- Centres one end of a coil spring in a robot's wheel suspension. The same piece serves the upper and the lower end.
- Spring: 26 mm outside, 21 mm inside, 2.5 mm wire, closed ends, 100 N as fitted and about 130 N at full bump.
- It sits on a flat metal face with an M5 thread on the spring's axis, and is fixed before the spring goes in. The lower face is the top of an arm only 20 mm wide, with the axis in its middle.
- The lower seat tilts 6 degrees each way with its arm and shifts up to 6 mm sideways against the upper one.
- The edge of a steel plate passes 16 mm from the lower seat's axis.
- 8,000 a year.

As the arm swings, the two ends of the spring move out of line, so each end needs a spigot as well as a flat face. The spigot is 20 mm across, 0.5 mm a side smaller than the coil. It rises 5 mm above the flange, two thicknesses of wire, and has a small chamfer to lead the spring on.

The flange is 28 mm across. It supports the whole 26 mm coil and still passes the plate's edge with 2 mm to spare. It overhangs the 20 mm arm by 4 mm a side, and there the coil has only the flange under it. At 3 mm thick it hardly feels 130 N: even with all of it on one side, at the coil's outer edge 3 mm out from the arm, the stress is 130 x 3 / (19.6 x 3² / 6) = 13 MPa, and 6061-T6 yields at about 275 MPa.

The piece is round and simple, so it is turned from 6061-T6 bar, drilled and countersunk, then faced on its back. The countersink takes an M5 flat-head screw, whose head sinks into the spigot and leaves nothing for the coil to catch on.

The part in CadQuery (millimetres):

```python
"""Spring seat."""

import cadquery as cq

CLEAR = {3: 3.4, 3.5: 4.2, 4: 4.5, 5: 5.5, 6: 6.6}  # clearance holes by screw size
SEAT_D, SEAT_T, SPIGOT_D, SEAT_H, SEAT_SINK = 28, 3, 20, 8, 11.2
LEAD_IN = 0.5

result = (
    cq.Workplane("XY")
    .circle(SEAT_D / 2)
    .extrude(SEAT_T)
    .faces(">Z")
    .workplane()
    .circle(SPIGOT_D / 2)
    .extrude(SEAT_H - SEAT_T)
    .faces(">Z")
    .edges()
    .chamfer(LEAD_IN)
    .faces(">Z")
    .workplane()
    .cskHole(CLEAR[5], SEAT_SINK, 90)  # ISO 10642 M5
)
```
